This is the middle of a micro servo's three-part body, 200,000 a year, and it lines up the motor, position sensor and gears. Heights are from its lower joint face, x from the gear pin's axis at mid-length. The upper joint is at 10.8 mm, and the body passes a 23.5 x 12.7 mm opening. From below come a motor (8 x 9.8 x 12 mm, nose 3.5 x 0.7) at x = -5.45 and a sensor (8.2 x 6.5 x 3.2 mm, bush 3.0 x 0.9, two snap hooks 1.6 mm wide at y = ±4.3) at x = 5.6, both with front faces at 9.3. A 1 x 12 mm pin stands from 7.6 up and takes 43 N sideways at 16.1; the upper case part holds its upper end, from 18.2 up. Gear 1, 9.32 mm across, starts at 10.5 on the pin; gear 2 starts at 11.4 on the sensor's axis and passes thrust down. Four 1.2 mm screws pass at x = ±10.1, y = ±4.5.

The motor, the sensor and the gear pin sit in one deck, so one mould fixes the distances between them. I mould the part in ABS, cored from below, with 0.5 degrees of draft on the walls. The deck is 1.2 mm thick, and 1.0 mm in the well under gear 1. The motor's nose has 0.02 mm of play in it and the sensor's bush is 0.02 tight. Four ribs 6.48 mm apart grip the sensor's 6.5 mm flats, so it cannot turn or rock. Two windows let its hooks through, onto lands sunk 0.15 mm so that the barbs snap over.

The pin needs more depth than the deck has. A 2.6 mm boss below gives it a seat 2.85 mm deep with a 1 mm floor. Gear 2 rests on a raised ring, cut open on one side because gear 1's wheel passes there. The motor's pocket leaves walls of just under 1 mm. Each screw hole narrows to 1.3 mm at mid-height, where two core pins meet. Lips above and keys below place the two neighbouring case parts.

The part in FreeCAD (millimetres):

```python
"""Middle case. The lower joint face lies at z = 5 (COVER_SEAM), so each z here is 5 mm more than the height from that face."""

import math
import FreeCAD as App
import Part
from FreeCAD import Vector

LENGTH, WIDTH = 23.2, 12.0  # at the cover's seam, where the case is widest
CORNER_R = 0.6
WALL = 1.0
LOWER_WALL = 1.1
DRAFT = 0.5  # degrees, on the long walls
FEATURE_DRAFT = 1.0  # degrees, on the deck's recess and well, the pin's boss and gear 2's rest
LEAD_IN_DRAFT = 5.0  # degrees, on lips and keys
LEAD_IN = 0.2
FIT = 0.05  # play a side between the case's parts
COVER_SEAM = 5.0
TOP_SEAM = 15.8  # the upper joint face
DECK, DECK_T = 15.5, 1.2  # the gear deck
WELL, WELL_D = 15.3, 10.0  # floor of the first wheel's well in the deck, which gives the wheels their width
SEAM_L = LENGTH - 2 * (TOP_SEAM - COVER_SEAM) * math.tan(math.radians(DRAFT))
SEAM_W = WIDTH - (LENGTH - SEAM_L)
DECK_UNDER = DECK - DECK_T
SCREW_X, SCREW_Y = 10.1, 4.5
SCREW_CLEAR = 1.3
POST_R, TOP_POST_R, POST_BLEND = 1.6, 1.45, 0.4
SCREWS = [(sx * SCREW_X, sy * SCREW_Y) for sx in (-1, 1) for sy in (-1, 1)]
STAGE_1 = (0.2, 5.45, (9, 0.4, 2.34), (46, -0.7, 9.32))
AXES_APART = 5.6  # gear pin and output
OUTPUT_X = 5.6
PIN_X = OUTPUT_X - AXES_APART
MOTOR_X = PIN_X - STAGE_1[1]
END_PLAY = 0.05  # at each thrust face, three to a stack
WHEEL_GAP, DECK_GAP = 0.3, 0.2  # between wheels that overlap, and under the first: more than they can float and tilt
FACE_1 = 0.6
GEAR_1_Z = WELL + DECK_GAP
GEAR_2_Z = GEAR_1_Z + FACE_1 + WHEEL_GAP
SLIP_FIT = 0.02
PRESS_FIT, LIGHT_PRESS = 0.02, 0.015  # tight on the diameter; the second for the gear pin
PIN_D = 1.0
PIN_Z = 12.6
MOTOR_D = 9.8
MOTOR_FLATS = 8.0
MOTOR_NOSE_D = 3.5
POT_W = 6.5
POT_BUSH_D = 3.0
HOOK_Y = 4.3
HOOK_W = 1.6
HOOK_T = 0.6
HOOK_BARB = 0.4
LIP_T = 0.9
LIP_L = 4.0
LIP_H = 0.7
RIB_T, RIB_PROUD, KEY_H = 1.0, 1.2, 0.9
POST_RIB_X = 8.4
GRIP_RIB_X, GRIP_RIB_T, GRIP_RIB_H, GRIP_RIB_LEAD_IN = 1.5, 1.2, 2.8, 0.5  # ribs on the potentiometer's flats
PARTITION_T, PARTITION_Z = 1.2, 8.0
PARTITION_X = MOTOR_X + (MOTOR_FLATS + PARTITION_T) / 2 + 3 * FIT
BOSS_D = 2.6
GEAR_REST_D, GEAR_REST_OPEN = 5.2, 0.8
BARB_ROOM = 0.15  # the deck is sunk under the potentiometer's barbs, so that they snap over
UP, DOWN = Vector(0, 0, 1), Vector(0, 0, -1)


def taper(height, angle):
    """How far a wall with that draft leans in over the height."""
    return abs(height) * math.tan(math.radians(angle))


def drafted_box(x, y, z, length, width, height, angle):
    """A box centred on x, y that starts at z and leans in by the angle; a negative height goes down, a negative angle leans out."""
    a, b, inset = length / 2, width / 2, taper(height, angle)
    box = Part.makeWedge(-a, 0, -b, inset - b, inset - a, a, abs(height), b, b - inset, a - inset)
    box.rotate(Vector(0, 0, 0), Vector(1, 0, 0), 90 if height > 0 else -90)
    box.translate(Vector(x, y, z))
    return box


def drafted_disc(x, z, radius, height, angle):
    """The same for a disc centred on x, 0."""
    return Part.makeCone(radius, radius - taper(height, angle), abs(height), Vector(x, 0, z), UP if height > 0 else DOWN)


def drafted_outline(near, far, z, height):
    """A solid from the near outline at z to the far one. Outlines are lists of arcs (x, y, radius, start, end), joined by lines."""

    def point(arc, angle, level):
        x, y, radius = arc[:3]
        a = math.radians(angle)
        return Vector(x + radius * math.cos(a), y + radius * math.sin(a), level)

    far_z = z + height
    faces = []  # in order around the outline
    for i in range(len(near)):
        x, y, _, start, end = near[i]
        last = near[i - 1][4]
        a, b = point(near[i - 1], last, z), point(near[i], start, z)
        if a.distanceToPoint(b) > 1e-6:
            c, d = point(far[i], start, far_z), point(far[i - 1], last, far_z)
            faces.append(Part.Face(Part.makePolygon([a, b, c, d, a])))
        first = min(start, end)
        side = Part.LineSegment(point(near[i], first, z), point(far[i], first, far_z)).toShape()
        faces.append(side.revolve(Vector(x, y, 0), UP, abs(end - start)))
    rims = []
    for level in (z, far_z):
        edges = [e for face in faces for e in face.Edges if abs(e.CenterOfMass.z - level) < 1e-6]
        rims.append(Part.Face(Part.Wire(edges)))
    return Part.Solid(Part.Shell(faces + rims))


def all_corners(corner):
    """Repeats the arcs of the corner at +x, +y in the other three, counterclockwise."""
    half = corner + [(-x, y, r, 180 - end, 180 - start) for x, y, r, start, end in reversed(corner)]
    return half + [(-x, -y, r, start + 180, end + 180) for x, y, r, start, end in half]


def rounded_outline(length, width, radius):
    return all_corners([(length / 2 - radius, width / 2 - radius, radius, 0, 90)])


def room_outline(length, width, post_r=POST_R, wall=WALL, inset=0.0):
    """The room inside a case part of that outside size, between the four screw posts."""
    post, blend = post_r + inset, POST_BLEND - inset
    # Centres of the blends from the post to the end wall and to the long wall
    x1 = length / 2 - wall - inset - blend
    y1 = SCREW_Y - math.sqrt((post + blend) ** 2 - (x1 - SCREW_X) ** 2)
    y2 = width / 2 - wall - inset - blend
    x2 = SCREW_X - math.sqrt((post + blend) ** 2 - (y2 - SCREW_Y) ** 2)
    a1 = math.degrees(math.atan2(SCREW_Y - y1, SCREW_X - x1))
    a2 = math.degrees(math.atan2(SCREW_Y - y2, SCREW_X - x2))
    return all_corners([
        (x1, y1, blend, 0, a1),
        (SCREW_X, SCREW_Y, post, a1 + 180, a2 + 180),
        (x2, y2, blend, a2, 90),
    ])


def drafted_room(length, width, z, height, angle, post_r=POST_R, wall=WALL, inset=0.0):
    near = room_outline(length, width, post_r, wall, inset)
    far = room_outline(length, width, post_r, wall, inset + taper(height, angle))
    return drafted_outline(near, far, z, height)


def side_ribs(height, angle):
    """Four ribs on the long walls, at the cover's seam: beside the partition, and against the screw posts at the sensor's end."""
    return [
        drafted_box(x, s * (WIDTH / 2 - LOWER_WALL), COVER_SEAM, thickness, 2 * RIB_PROUD, height, angle)
        for x, thickness in ((PARTITION_X, PARTITION_T), (POST_RIB_X, 2 * RIB_T))
        for s in (-1, 1)
    ]


def motor_rib(height, angle):
    """The rib from the middle of the end wall to the motor's flat."""
    wall_x, flat_x = (WALL - LENGTH) / 2, MOTOR_X - MOTOR_FLATS / 2 - FIT
    return drafted_box((wall_x + flat_x) / 2, 0, COVER_SEAM, flat_x - wall_x, RIB_T, height, angle)


case = drafted_outline(
    rounded_outline(LENGTH, WIDTH, CORNER_R + (LENGTH - SEAM_L) / 2),
    rounded_outline(SEAM_L, SEAM_W, CORNER_R),
    COVER_SEAM,
    TOP_SEAM - COVER_SEAM,
)

# Sunk gear deck with its well, and the lips that centre the top case
case = case.cut(drafted_room(SEAM_L, SEAM_W, TOP_SEAM, DECK - TOP_SEAM, FEATURE_DRAFT, TOP_POST_R))
well = drafted_room(SEAM_L, SEAM_W, TOP_SEAM, WELL - TOP_SEAM, FEATURE_DRAFT, TOP_POST_R)
well = well.common(drafted_disc(PIN_X, TOP_SEAM, WELL_D / 2, WELL - TOP_SEAM, FEATURE_DRAFT))
case = case.cut(well).removeSplitter()
lip_x = (SEAM_L - 2 * WALL + LIP_T) / 2
case = case.fuse([drafted_box(s * lip_x, 0, TOP_SEAM, LIP_T, LIP_L, LIP_H, LEAD_IN_DRAFT) for s in (-1, 1)])

# Room under the deck, and the motor's pocket
depth = DECK_UNDER - COVER_SEAM
room = drafted_room(LENGTH, WIDTH, COVER_SEAM, depth, DRAFT, wall=LOWER_WALL)
room = room.cut(side_ribs(depth, -DRAFT) + [motor_rib(depth, -DRAFT)])
case = case.cut(room)
partition = drafted_box(PARTITION_X, 0, DECK_UNDER, PARTITION_T, SEAM_W - WALL, PARTITION_Z - DECK_UNDER, DRAFT)
case = case.fuse(partition).removeSplitter()
boss = drafted_disc(PIN_X, DECK_UNDER, BOSS_D / 2, PIN_Z - WALL - DECK_UNDER, FEATURE_DRAFT)
case = case.fuse(boss).removeSplitter()
play = FIT + taper(depth, DRAFT)
pocket = drafted_disc(MOTOR_X, COVER_SEAM, MOTOR_D / 2 + play, depth, DRAFT)
pocket = pocket.common(drafted_box(MOTOR_X, 0, COVER_SEAM, MOTOR_FLATS + 2 * play, 2 * MOTOR_D, depth, DRAFT))
case = case.cut(pocket).removeSplitter()

# Four ribs that grip the potentiometer's flats, so that it cannot turn or rock
face_y, wall_y, foot = (POT_W - PRESS_FIT) / 2, (SEAM_W - WALL) / 2, DECK_UNDER - GRIP_RIB_H
profile = [
    (face_y, DECK_UNDER),
    (face_y, foot + GRIP_RIB_LEAD_IN),
    (face_y + GRIP_RIB_LEAD_IN, foot),
    (wall_y, foot),
    (wall_y, DECK_UNDER),
    (face_y, DECK_UNDER),
]
grip_ribs = []
for x in (OUTPUT_X - GRIP_RIB_X, OUTPUT_X + GRIP_RIB_X):
    for s in (-1, 1):
        outline = Part.makePolygon([Vector(x - GRIP_RIB_T / 2, s * y, z) for y, z in profile])
        grip_ribs.append(Part.Face(outline).extrude(Vector(GRIP_RIB_T, 0, 0)))
case = case.fuse(grip_ribs).removeSplitter()

# Keys: the side ribs' ends, cut to the cover's walls and posts
key_room = drafted_room(LENGTH, WIDTH, COVER_SEAM, -KEY_H, LEAD_IN_DRAFT, wall=LOWER_WALL, inset=FIT)
case = case.fuse([key_room.common(rib) for rib in side_ribs(-KEY_H, LEAD_IN_DRAFT)]).removeSplitter()

# Rests of gears 1 and 2; the second is open toward gear 1, and takes the output's thrust
case = case.fuse(Part.makeCylinder(BOSS_D / 2, DECK_GAP - END_PLAY, Vector(PIN_X, 0, WELL)))
rest_h = GEAR_2_Z - END_PLAY - DECK
rest = drafted_disc(OUTPUT_X, DECK, GEAR_REST_D / 2, rest_h, FEATURE_DRAFT)
rest = rest.cut(drafted_disc(OUTPUT_X, DECK, POT_BUSH_D / 2 + 2 * FIT, rest_h, -FEATURE_DRAFT))
opening_x = OUTPUT_X - GEAR_REST_OPEN - GEAR_REST_D / 2
rest = rest.cut(drafted_box(opening_x, 0, DECK, GEAR_REST_D, 2 * GEAR_REST_D, rest_h, -FEATURE_DRAFT))
case = case.fuse(rest).removeSplitter()

# Seats of the motor's nose, the sensor's bush and the gear pin
for x, diameter in ((MOTOR_X, MOTOR_NOSE_D + SLIP_FIT), (OUTPUT_X, POT_BUSH_D - PRESS_FIT)):
    base = Vector(x, 0, DECK_UNDER)
    case = case.cut(Part.makeCylinder(diameter / 2, DECK_T, base))
    case = case.cut(Part.makeCone(diameter / 2 + LEAD_IN, diameter / 2, LEAD_IN, base))
pin_top = Vector(PIN_X, 0, GEAR_1_Z - END_PLAY)
sink_r = PIN_D / 2 + LEAD_IN
case = case.cut(Part.makeCylinder((PIN_D - LIGHT_PRESS) / 2, pin_top.z - PIN_Z, pin_top, DOWN))
case = case.cut(Part.makeCone(sink_r, 0, sink_r, pin_top, DOWN))

# Windows for the sensor's hooks with the lands of their barbs, and the screws' holes
window = HOOK_T + HOOK_BARB + 2 * FIT
hook_w = HOOK_W + 2 * FIT
land = 2 * (HOOK_BARB + 2 * FIT)
for s in (-1, 1):
    y = s * (HOOK_Y + FIT - window / 2)
    case = case.cut(Part.makeBox(hook_w, window, DECK_T, Vector(OUTPUT_X - hook_w / 2, y - window / 2, DECK_UNDER)))
    corner = Vector(OUTPUT_X - hook_w / 2, s * HOOK_Y - land / 2, DECK - BARB_ROOM)
    case = case.cut(Part.makeBox(hook_w, land, BARB_ROOM, corner))
half = (TOP_SEAM - COVER_SEAM) / 2
mouth_r = SCREW_CLEAR / 2 + half * math.tan(math.radians(DRAFT))
for x, y in SCREWS:
    case = case.cut(Part.makeCone(SCREW_CLEAR / 2, mouth_r, half, Vector(x, y, COVER_SEAM + half)))
    case = case.cut(Part.makeCone(mouth_r, SCREW_CLEAR / 2, half, Vector(x, y, COVER_SEAM)))

result = case.removeSplitter()
Part.show(result)
```
